A lift has two toggle linkages, one behind the other. The drive pulls only the front one. This part makes the rear one follow, and keeps the two knee shafts parallel.

- The shafts are 29.95 mm in diameter, lie across the vehicle and stand 300 mm apart.
- One rod sits on each side of the middle plane, in the space between 46 and 70 mm from it. Link plates move just outside that space.
- With the lift down, a wall stands 43 mm behind the rear shaft's axis.
- The shafts must not turn or slide in the rod; the links turn on them.

The rear toggle pushes away from the front one. With an off-centre payload one rod takes up to 9.5 kN of pull, once per lift, for a million lifts. Yearly need: 400.

The job is a pull of 9.5 kN plus a firm grip on two shafts. A flat bar with an eye at each end does both. I laser-cut it from 15 mm S355, which leaves room on both sides in the 24 mm space, and finish the two 30 mm bores at 300 mm.

The bar between the eyes is 16 mm deep: 9,500/(16 × 15) = 40 MPa, low enough for a million pulls. The eyes are 50 mm across, with 10 mm of metal round the bore.

For the grip, each eye has a 2 mm slit at its outer end, closed by an M6 screw through ears 22 mm deep. The screw has a clearance hole in one ear and a thread in the other, so no nut is needed. The ears end 38 mm from the shaft's axis, 5 mm short of the wall.

The pull tends to open the slit, so the clamp screws have to be tightened to torque and checked at service.

The model, in build123d:

```python
"""Tie rod. Clamped to both knee shafts by slit eyes. Drawn flat: x runs along the vehicle, y up and z across it; the origin lies midway between the shafts' axes, on one face of the rod."""

from build123d import *

THICK = 15
SHAFT_D = 30
PIVOT_X = 150
TIE_EYE_R, TIE_W, TIE_EAR, TIE_PINCH, TIE_SLIT = 25, 16, (38, 22), 29, 2
SIDES = (-1, 1)
UP = (0, 0, 1)
HANGING = (Align.CENTER, Align.CENTER, Align.MAX)
CLEAR = {3: 3.4, 4: 4.5, 5: 5.5, 6: 6.6, 8: 9, 10: 11}  # ISO 273, medium


def grid(dx, dy, centre=(0, 0)):
    return [(centre[0] + i * dx / 2, centre[1] + j * dy / 2) for i in (SIDES if dx else (0,)) for j in (SIDES if dy else (0,))]


def facing(point, way):
    """A place whose z points that way; its x lies along the product's x where it can, else level."""
    z = Vector(way).normalized()
    return Plane(point, x_dir=(1, 0, 0) if abs(z.X) < 1e-9 else Vector(UP).cross(z), z_dir=z).location


def lead_in(d, places, top):
    """Chamfers the mouths of a plate's bores."""
    with Locations(*((x, y, top) for x, y in places)):
        Cone(d / 2, d / 2 + 0.5, 0.5, align=HANGING, mode=Mode.SUBTRACT)


def openings(d, places):
    with Locations(*places):
        Circle(d / 2, mode=Mode.SUBTRACT)


with BuildPart() as p:
    with BuildSketch():
        Rectangle(2 * PIVOT_X, TIE_W)
        with Locations(*grid(2 * PIVOT_X + TIE_EAR[0], 0)):
            RectangleRounded(*TIE_EAR, 3)
        with Locations(*grid(2 * PIVOT_X, 0)):
            Circle(TIE_EYE_R)
        openings(SHAFT_D, grid(2 * PIVOT_X, 0))
        with Locations(*grid(2 * PIVOT_X + TIE_EAR[0] + 10, 0)):
            Rectangle(TIE_EAR[0], TIE_SLIT, mode=Mode.SUBTRACT)
    extrude(amount=THICK)
    with Locations(*(facing((side * (PIVOT_X + TIE_PINCH), -TIE_EAR[1] / 2, THICK / 2), (0, -1, 0)) for side in SIDES)):
        Hole(CLEAR[6] / 2, TIE_EAR[1] / 2)
        Hole(6 / 2, TIE_EAR[1])
    lead_in(SHAFT_D, grid(2 * PIVOT_X, 0), THICK)

result = p.part
```
